- Clamps a braided rubber air hose onto a barbed metal tail, at each end of a drain grab's short flexible neck.
- Datum: the fitting's hexagon face, distances toward the hose.
- Tail: 9.2 mm neck from 0 to 2.6 mm; 10.6 mm rib to 4.1 mm; then barbs of 6.4 mm ending at 22 mm.
- Hose: 6 mm bore, 14 mm outside, butting on the rib. It flexes right up to the joint.
- The hexagon is 22 mm across flats, and the joint shouldn't stand out beyond it.
- 8 bar in use, 12 on test, with tugs as the tool is worked round bends.
- Sewage and grit outside. It must be possible to slit it off when a hose is renewed.
- 600 a year.

A hose that is tugged needs more than friction, so the sleeve locks on metal as well as squeezing rubber. It is turned in 316 as a round cup, slipped over hose and rib, and closed in an eight-jaw press.

Once crimped, its 2.5 mm collar closes to 9.2 mm behind the 10.6 mm rib and can't pull off. The bore comes down to 12.8 mm. Over the 6.4 mm barbs that leaves 3.2 mm for a 4 mm hose wall, a squeeze of 20%.

The sleeve is 24 mm long, so it passes the end of the tail by 2 mm. Over that length the bore opens to 14.8 mm, and the flexing hose meets no sharp edge. Outside it is 18 mm round, with flats at 17.3 mm from the dies. That stays inside the hexagon, and the wall of just over 2 mm can still be slit. The cut must go on through the collar, which is about 4 mm thick, or the rib still holds the sleeve.

The model, in OpenSCAD:

```openscad
// Crimp sleeve. As crimped; the collar lies at z = 0 and the mouth points to -z.

$fn = 96;
eps = 0.01;

lead_in = 0.5;  // half the chamfer on the collar's outer edge
lock_d = 9.2;

sleeve_l = 24;
sleeve_d = 18;
sleeve_af = 17.3;
sleeve_flats = 8;  // the crimping dies leave eight flats

// as crimped
sleeve_bore = 12.8;
sleeve_collar_l = 2.5;

sleeve_mouth_d = 14.8;
sleeve_nose_d = 16.6;
sleeve_mouth_l = 2;

// The half section of a turned piece, from points [diameter, z].
module half_section(points) {
    polygon([for (p = points) [p[0] / 2, p[1]]]);
}

module sleeve() {
    intersection() {
        rotate_extrude()
            half_section([
                [lock_d, 0],
                [sleeve_d - 4 * lead_in, 0],
                [sleeve_d, -2 * lead_in],
                [sleeve_d, sleeve_mouth_l - sleeve_l],
                [sleeve_nose_d, -sleeve_l],
                [sleeve_mouth_d, -sleeve_l],
                [sleeve_bore, sleeve_mouth_l - sleeve_l],
                [sleeve_bore, -sleeve_collar_l],
                [lock_d, -sleeve_collar_l]
            ]);
        translate([0, 0, -sleeve_l - eps])
            cylinder(h = sleeve_l + 2 * eps, r = sleeve_af / 2 / cos(180 / sleeve_flats), $fn = sleeve_flats);
    }
}

sleeve();
```
